A 3.4 kg electric aircraft needs a removable nose cover that carries the air smoothly from spinner to body, lets in cooling air through at least 180 mm² below the propeller's axis, and stops two blades that fold back 47° onto it. Measured ahead of the body's joint face, the skin runs from a turning spinner 44 mm across, whose back is at 166 mm, to an oval at the joint, 148 mm wide and reaching 68 mm above and 78 mm below the axis; there it slips over a 32.5 mm long spigot that lies 1.25 mm inside the skin line, and four lugs at 40 mm (top, bottom and both sides) take countersunk ST2.2 screws with 4 mm heads. It goes on from ahead over a turning column, 15 mm in diameter, that is already fixed to the motor, is used outdoors, and is needed 1,000 times a year.

The skin widens all the way aft, so one moulding in PC-ABS draws straight off its core with no slides. The wall is 1 mm, which leaves 0.25 mm over the spigot. The rear edge stops 0.4 mm short of the joint face.

The front face stands 2 mm behind the spinner. Its round mouth is 36 mm, which leaves 10.5 mm all round the turning column. Cooling air has its own slot in the chin, 26 x 9 mm, which is about 217 mm² seen from ahead.

Inside, the corner between front face and skin has a 0.5 mm radius. The four screw holes are drilled in a jig, square to the sloping skin, because moulding them would need slides. Each is 2.4 mm with a 90° countersink to 4 mm. That countersink is 0.8 mm deep, so it just stays within the wall and the heads lie flush.

The model, in CadQuery:

```python
"""Cowl. x runs aft from the spinner's tip, so the body's joint face lies at x = 200; z runs up, and the propeller's axis lies at z = 90."""

import math
import cadquery as cq

SEAM = 0.4  # gap between the cowl's rear edge and the body's joint face
CORNER = 0.5
THRUST_Z = 90  # the propeller's axis, and the body's widest line
BODY = [  # x, half width, bottom, top, fullness above, fullness below
    (36, 23, 67, 113, 2.0, 2.0), (55, 35, 50, 126, 2.1, 2.1), (90, 50, 34, 138, 2.3, 2.3), (140, 64, 22, 148, 2.5, 2.5),
    (200, 74, 12, 158, 2.6, 2.7), (280, 76, 10, 166, 2.6, 3.1), (390, 75, 10, 168, 2.6, 3.4), (520, 67, 10, 160, 2.6, 3.3),
    (650, 55, 14, 146, 2.5, 2.9), (800, 43, 30, 132, 2.5, 2.7), (950, 32, 50, 121, 2.5, 2.5), (1060, 23, 66, 113, 2.4, 2.4),
    (1078, 19, 71, 110, 2.3, 2.3), (1088, 13, 77, 104, 2.2, 2.2), (1092, 6, 84, 96, 2.0, 2.0)]
NOSE_STATIONS = (36, 44, 55, 70, 90, 114, 140, 160, 180, 200, 220)
COWL_FRONT, COWL_END, COWL_WALL, COWL_MOUTH = 36, 200, 1, 36
INLET_W, INLET_H, INLET_Z = 26, 9, 59  # cooling inlet in the cowl's chin
LUG_X = 160
LUG_SLOPE = 10
COWL_SCREW_HEAD = 4  # countersunk, flush with the cowl
TAPPING_CLEAR = 2.4


def between(rows, x):
    """The row at x, on smooth curves through the given rows that never overshoot them."""
    steps = [b[0] - a[0] for a, b in zip(rows, rows[1:])]
    rates = [[(v - u) / h for u, v in zip(a, b)] for a, b, h in zip(rows, rows[1:], steps)]
    slopes = [rates[0], *([2 * p * q / (p + q) if p * q > 0 else 0 for p, q in zip(a, b)] for a, b in zip(rates, rates[1:])), rates[-1]]
    k = max(0, min(sum(r[0] <= x for r in rows), len(steps)) - 1)
    h, t = steps[k], (x - rows[k][0]) / steps[k]
    return [(1 + 2 * t) * (1 - t) ** 2 * a + t * (1 - t) ** 2 * h * p + t * t * (3 - 2 * t) * b + t * t * (t - 1) * h * q
            for a, b, p, q in zip(rows[k], rows[k + 1], slopes[k], slopes[k + 1])]


def body_row(x, inset=0):
    """The body's section at x, a wall of inset further in."""
    row, ahead = between(BODY, x), between(BODY, x - 0.1)
    for k, way in ((1, -1), (2, 1), (3, -1)):
        row[k] += way * inset * min(math.hypot(1, (row[k] - ahead[k]) / 0.1), 1.4)
    return row


def oval(row):
    x, wide, low, high, n_up, n_down = row
    edges = []
    for side in (1, -1):
        points = []
        for k in range(17):
            across, up = abs(math.sin(k * math.pi / 16)), math.cos(k * math.pi / 16)
            n, tall = (n_up, high - THRUST_Z) if up > 0 else (n_down, THRUST_Z - low)
            r = (across ** n + abs(up) ** n) ** (-1 / n)
            points.append(cq.Vector(x, side * wide * r * across, THRUST_Z + tall * r * up))
        ways = [cq.Vector(0, way * side * wide * math.pi / 16, 0) for way in (1, -1)]
        edges.append(cq.Edge.makeSpline(points, tangents=ways, parameters=list(range(17)), scale=False))
    return cq.Wire.assembleEdges(edges)


def nose(inset=0):
    return cq.Workplane(obj=cq.Solid.makeLoft([oval(body_row(x, inset)) for x in NOSE_STATIONS]))


def slab(x0, x1):
    return cq.Workplane("YZ", origin=(x0, 0, THRUST_Z)).rect(200, 200).extrude(x1 - x0)


def lug_places():
    """Top, bottom and both sides: the origin lies on the cowl's outside, x runs aft and z points outward."""
    _, wide, low, high, _, _ = body_row(LUG_X)
    return [cq.Plane((LUG_X, y, z), (1, 0, 0), out) for y, z, out in
            ((0, high, (0, 0, 1)), (0, low, (0, 0, -1)), (wide, THRUST_Z, (0, 1, 0)), (-wide, THRUST_Z, (0, -1, 0)))]


LUG_SCREW = cq.Location((0, 0, 0), (0, 1, 0), -LUG_SLOPE)

cowl = (
    nose().intersect(slab(0, COWL_END - SEAM))
    .cut(nose(COWL_WALL).intersect(slab(COWL_FRONT + COWL_WALL, COWL_END)))
)

# the inside corner behind the front wall
cowl = cowl.edges(cq.selectors.BoxSelector(
    (COWL_FRONT + COWL_WALL / 2, -100, 0), (COWL_FRONT + COWL_WALL * 1.5, 100, 200), boundingbox=True)).fillet(CORNER)

mouth = cq.Workplane("YZ", origin=(COWL_FRONT - 1, 0, THRUST_Z)).circle(COWL_MOUTH / 2).extrude(60)
inlet = cq.Workplane("YZ", origin=(COWL_FRONT - 1, 0, INLET_Z)).slot2D(INLET_W, INLET_H).extrude(60)
cowl = cowl.cut(mouth).cut(inlet)

# countersunk screw hole, with room for the head above it
hole_r, head_r = TAPPING_CLEAR / 2, COWL_SCREW_HEAD / 2
screw = (
    cq.Workplane("XZ")
    .polyline([(0, -4), (hole_r, -4), (hole_r, hole_r - head_r), (head_r, 0), (head_r, 4), (0, 4)])
    .close()
    .revolve(360, (0, 0, 0), (0, 1, 0))
)
for place in lug_places():
    cowl = cowl.cut(cq.Workplane(obj=screw.val().moved(cq.Location(place) * LUG_SCREW)))

result = cowl
```
